A crop-spraying helicopter carries its fuel tank above the battery, between the side walls of a sheet frame. This piece supports the tank.

Datum: the front fixing bolt's height and station, on the frame's centreline.
- Frame walls: 236 mm apart inside, with M5 bolts at 0 and 115 mm aft on each side.
- Tank: three feet at 153 mm height, taking 4.2 mm screws from below, at (10, −20), (100, −20) and (55, 55) mm (aft, right).
- Fuel pump, hanging from the tank at (55, −52): body 38 mm, flange 50 mm with its underside level with the feet. Its hose tail reaches 33 mm forward and its plug socket 28 mm aft, 18 mm wide. The tank's grommet should not carry its weight.
- Battery below, its cover reaching 95 mm height; its terminals need access from the sides. The cover is closed at both sides and bonded to the battery's strap.
- Tail drive, turning at 2,500 rpm between battery and tank: a 20 mm tube on the centreline at 133 mm height. Its 24 mm coupling reaches from 20 mm forward to 22 mm aft, and moves with the engine in rubber mounts.
- Frame struts, 20 mm wide, in line with the walls: one on each side rises from 35 mm height, 52 mm forward, to 151 mm height, 162 mm aft.

Full tank and pump weigh about 5 kg; landings reach 3 g. 200 a year.

About 150 N on a hard landing is little for the strength of sheet metal, so the tray is one 3 mm strip of 5052-H32, bent down at both sides into a bridge. This alloy takes an inside radius equal to its thickness without cracking. It is 236 mm wide, to fit between the frame walls, and 145 mm long, which leaves 15 mm of metal beyond the bolts at each end.

The legs raise the deck 153 mm above the bolts, clear of the battery. Its underside lies 5 mm above the tail drive's coupling, which rules out thinner sheet. At mid-span, 150 N would bow a 2 mm deck by 150 × 236³ / (48 × 70,000 × 97) = 6 mm if its ends turned freely. The legs hold them in part and the feet stand off the middle, so 3 to 5 mm is likely, out of 6 mm of room above a coupling that itself moves. The 3 mm deck is 3.4 times as stiff. It bows 1 to 1.5 mm, which leaves at least 3.5 mm for the coupling's movement. Its bends are larger too, so the wiring's designer is asked to move the cable-tie pad under the deck, 104 mm left of the centreline, 2 mm inward.

Each leg has a window of 109 × 118 mm, for hands to reach the terminals; an 18 mm post remains on either side of it. A strut crosses the window, and leaves about 80 mm of height below it beside the terminals. As drawn they are still out of reach: the battery's cover shuts them off from the sides, and the tail drive keeps it from lifting off with its strap. The cover must be clipped to the strap instead of bonded, so that it slides 42 mm aft, clear of the terminals.

The pump's hole is 39 mm, so the 50 mm flange rests on its rim and the grommet only has to seal. A slot 20 mm wide crosses the hole, 35 mm forward and 30 mm aft. It lets the tray slide up over the hose tail and plug socket once the pump is in the tank. All openings are laser-cut before bending.

The model, in CadQuery:

```python
"""Fuel tray. x points aft, y to the right and z up; the brief's datum lies at (150, 0, 455)."""

import cadquery as cq

CLEARANCE = {4: 4.5, 5: 5.5}  # ISO 273 medium

TUB_HALF = 120
SHEET = 2  # the frame walls
TRAY_T = 3  # 2 mm would bow too near the tail drive's coupling
INNER = TUB_HALF - SHEET  # half the tray's width, which fits between the frame walls
TRAY_BOLTS = [(150, 455), (265, 455)]
FUEL_TRAY_Z, FUEL_LUGS, FUEL_PUMP_AT = 608, [(160, -20), (250, -20), (205, 55)], (205, -52)

# The folded sheet, bent to an inside radius of its thickness
inside = (
    cq.Workplane("XY", origin=(135, 0, 444))
    .box(145, 2 * (INNER - TRAY_T), FUEL_TRAY_Z - TRAY_T - 444, centered=(False, True, False))
    .edges("|X and >Z")
    .fillet(TRAY_T)
)
tray = (
    cq.Workplane("XY", origin=(135, 0, 444))
    .box(145, 2 * INNER, FUEL_TRAY_Z - 444, centered=(False, True, False))
    .edges("|X and >Z")
    .fillet(2 * TRAY_T)
    .cut(inside)
)

# Windows in both legs
window = (
    cq.Workplane("XY", origin=(153, 0, 472))
    .box(262 - 153, 2 * TUB_HALF, 590 - 472, centered=(False, True, False))
    .edges("|Y")
    .fillet(15)
)
tray = tray.cut(window)

# Lug holes
top = cq.Workplane("XY", origin=(0, 0, FUEL_TRAY_Z - TRAY_T))
tray = tray.cut(top.pushPoints(FUEL_LUGS).circle(CLEARANCE[4] / 2).extrude(TRAY_T))

# Pump opening
px, py = FUEL_PUMP_AT
pump = cq.Workplane("XY", origin=(px, py, FUEL_TRAY_Z - TRAY_T))
opening = (
    pump.center(-2.5, 0)
    .rect(65, 20)
    .extrude(TRAY_T)
    .edges("|Z")
    .fillet(3)
    .union(pump.circle(39 / 2).extrude(TRAY_T))
    .edges("|Z")
    .edges(cq.selectors.BoxSelector((px - 18, py - 18, 600), (px + 18, py + 18, 610)))
    .fillet(2)
)
tray = tray.cut(opening)  # its rim holds the pump up

# Bolt holes through both legs
bolts = (
    cq.Workplane("XZ")
    .pushPoints(TRAY_BOLTS)
    .circle(CLEARANCE[5] / 2)
    .extrude(TUB_HALF + 1, both=True)
)
tray = tray.cut(bolts)

result = tray
```
